Children's fingers, 8 mm thick, must not reach the coupling and the 60 mm encoder disc that turn inside a robot's drive bracket. The bracket is a U, open downward and at the sides: its web is 44 mm above the axle; its motor leg, 74 mm wide, occupies the first 3 mm and ends 22 mm below the axle; its wheel leg begins at 69 mm and ends in a 37 mm radius round the axle. M3 threads in the web lie 46 mm to each side, 28 and 56 mm from the motor's face. A 3 mm sensor lead leaves through one side at 40 mm on one drive, and through the other side at 15 mm on the second. Two identical parts are needed.

The gap to close is a trough: two flat sides and a round bottom, with fixing ears and part of an end wall. For two pieces, printing in PA12 powder gives all of that at once, without tools.

The shell is 2.5 mm thick and follows the bracket 0.6 mm outside its 37 mm half-width. At the wheel's end it stops 0.6 mm short of the leg, and its upper edges there are chamfered 3 mm to clear the bend.

The motor's leg is short, so a 2.5 mm end wall fills the space below and overlaps the leg by 2 mm. Beside that leg run two tongues, 0.6 mm outside its edges. A knock from the side meets the plastic first; once that gives 0.6 mm, the steel backs it.

Four ears, 3 mm thick, with 3.6 mm holes meet the web's threads. Each side has a 5 mm wide notch for the lead, at 40 and at 15 mm; one part then fits both drives, and 5 mm still keeps a finger out.

CAD program (OpenSCAD, mm):

```openscad
// Drive guard. A hood between the drive bracket's legs; its two tongues lie beside the motor's leg, which backs them when a knock bends them in.

$fn = 180;
eps = 0.01;

SIDES = [1, -1];
DECK_Z = 157;
CLEAR_3 = 3.4;
TYRE_D = 220;
AXLE_Z = TYRE_D / 2;
MOTOR_X = 144;
BRACKET_T = 3;
BRACKET_W = 72;
BRACKET_LEG = 37;
BRACKET_SHORT_LEG = 22;
COUPLING_X = 149;
COUPLING_L = 17;
COUPLING_FLANGE_T = 5;
DISC_T = 1;
DISC_X = COUPLING_X + COUPLING_L - COUPLING_FLANGE_T - DISC_T;
HOOD_WALL = 2.5;
HOOD_GAP = 0.6;
HOOD_EAR = 12;
HOOD_EAR_T = 3;
HOOD_REACH = 46;
HOOD_SCREW_X = [172, 200];
ENCODER_LEAD_X = [184, DISC_X + DISC_T / 2 - 1.5];  // where the right and the left encoder's lead leaves it

WEB_Y = DECK_Z - AXLE_Z - BRACKET_T;  // underside of the drive bracket, over the axle

inner = BRACKET_LEG + HOOD_GAP;
outer = inner + HOOD_WALL;
start = BRACKET_T + HOOD_GAP;
end = BRACKET_W - BRACKET_T - HOOD_GAP;

// A box from the first to the second figure of each pair.
module block(x, y, z) {
    translate([min(x), min(y), min(z)])
        cube([abs(x[1] - x[0]), abs(y[1] - y[0]), abs(z[1] - z[0])]);
}

module arch(radius, top) {
    circle(radius);
    translate([-radius, 0]) square([2 * radius, top]);
}

module shell() {
    difference() {
        linear_extrude(end)
            difference() {
                arch(outer, WEB_Y);
                arch(inner, WEB_Y + eps);
            }
        // clear of the bracket's bend
        translate([-outer - eps, 0, 0])
            rotate([90, 0, 90])
                linear_extrude(2 * (outer + eps))
                    polygon([
                        [WEB_Y - BRACKET_T - eps, end + eps],
                        [WEB_Y + eps, end - BRACKET_T - eps],
                        [WEB_Y + eps, end + eps]
                    ]);
        block([-outer - eps, outer + eps], [-outer - eps, 0], [-eps, start]);
    }
}

// end wall under the motor's short leg
module end_wall() {
    translate([0, 0, start])
        linear_extrude(HOOD_WALL)
            intersection() {
                circle(inner + HOOD_WALL / 2);
                translate([-outer, -outer])
                    square([2 * outer, outer - (BRACKET_SHORT_LEG - 2)]);
            }
}

module ears() {
    for (side = SIDES, x = HOOD_SCREW_X)
        block(
            [side * (inner + HOOD_WALL / 2), side * (HOOD_REACH + HOOD_EAR / 2)],
            [WEB_Y - HOOD_EAR_T, WEB_Y],
            [x - MOTOR_X - HOOD_EAR / 2, x - MOTOR_X + HOOD_EAR / 2]
        );
}

// notch for the encoder's lead
module notch(side, lead_x, length = 20, width = 5) {
    translate([side * HOOD_REACH / 2, WEB_Y, lead_x - MOTOR_X])
        rotate([90, 0, 90])
            linear_extrude(HOOD_REACH, center = true)
                hull()
                    for (s = SIDES)
                        translate([s * (length - width) / 2, 0]) circle(d = width);
}

module screw_holes(d) {
    for (side = SIDES, x = HOOD_SCREW_X)
        translate([side * HOOD_REACH, WEB_Y - HOOD_EAR_T - eps, x - MOTOR_X])
            rotate([-90, 0, 0])
                cylinder(d = d, h = HOOD_EAR_T + 2 * eps);
}

difference() {
    union() {
        shell();
        end_wall();
        ears();
    }
    for (i = [0, 1]) notch(SIDES[i], ENCODER_LEAD_X[i]);
    screw_holes(CLEAR_3 + 0.2);
}
```
